A robot's base has a steel dog standing on its rim, and a steel striker on the turning part above meets it at either end of travel. Please design the pad that cushions this meeting, one for each side of the dog.

The dog's side faces are flat, 10 mm wide and 12 mm high from the rim, with 0.5 mm radii on the upright edges. The striker covers the full width, from 2 mm above the rim upward. They meet at a mean radius of 86 mm. At the working limit of 170° about 4 mm is left between the steel faces, or 3 mm at their inner edge, and the pad must not touch there.

The pad takes a coasting run-in at 10°/s, about 0.14 J. A full-speed hit, near 32 kN, bends the dog, and the pad may be lost with it. Expect some oil mist. We need 800 a year.

The pad has to soften a slow touch and stay out of the way at 170°. Polyurethane of about 90 Shore A suits that. The gap tapers, so the striker meets the pad about 9° out of square and presses its inner edge first. With a modulus of about 30 MPa in compression, a disc 10 mm across and 2 mm thick takes the 0.14 J by giving some 1.1 mm at that edge. The mean force is about 130 N and the peak about 450 N, with some 16 MPa at the edge. The steel faces stay about 0.9 mm apart there, but that is a deep squeeze, so look the pad over after a run-in.

I make it a plain disc, 10 mm across and 2 mm thick. It uses the full width of the dog's face and needs no turning to the right position when it is glued on. Set just under the dog's top, it lies almost wholly opposite the striker.

Two millimetres fills half of the 4 mm gap. Contact then comes at about 171°, a degree past the working limit.

Slices cut from 10 mm rod need no mould and no second operation. Both faces are flat, so either can be glued, and a new pad costs little.

The part in OpenSCAD (millimetres):

```openscad
// J1 buffer.

$fn = 96;

BUFFER = 2;
J1_BUFFER = 10;
d = J1_BUFFER;

cylinder(h = BUFFER, d = d);
```
